The eyepiece tubes of a pair of opera glasses should glide without rattle and stay where they are set, which calls for 2 to 3 N of steady drag on each. A polished tube, 21.45 mm in diameter, slides 12 mm through a guide that has an internal groove 24.25 mm across and 2 mm wide, where the drag piece is to be glued with a 0.05 mm glue line. It runs dry indoors, should keep dust out of the barrel, and 4000 a year are needed.

Between groove and tube there is 1.4 mm, or 1.35 mm after the glue. A strip of soft wool felt, SAE F-7, 1.5 mm thick is therefore squeezed by 0.15 mm, a tenth. I expect about 0.04 MPa from it. Over π × 21.45 × 2 = 135 mm² that presses with 5.4 N, and with friction near 0.45 drags at about 2.4 N. Both figures need a test on the delivered felt.

Felt suits the job because it yields: a small error in the groove changes the drag only gradually, while a hard ring would jam or go loose. It also wipes the tube.

The piece is a plain strip cut with a steel-rule die and curled into the groove, 2 mm wide to fill it. It covers 356 degrees, so the ends stay about 0.7 mm apart and never buckle into the bore.

CAD program (OpenSCAD, mm):

```openscad
// Felt liner. Drawn free: the drawtube squeezes it by a tenth.

$fn = 96;

PLAY = 0.05;
GUIDE_D = 21.5;
// soft wool felt SAE F-7, 0.04 MPa at this squeeze: 2.5 N of drag on a tube
FELT_T = 1.5;
FELT_W = 2;
FELT_SQUEEZE = 0.15;
FELT_ARC = 356;
TUBE_D = GUIDE_D - PLAY;
FELT_BORE = TUBE_D - 2 * FELT_SQUEEZE;

module liner() {
    rotate_extrude(angle = FELT_ARC)
        translate([FELT_BORE / 2, 0])
            square([FELT_T, FELT_W]);
}

liner();
```
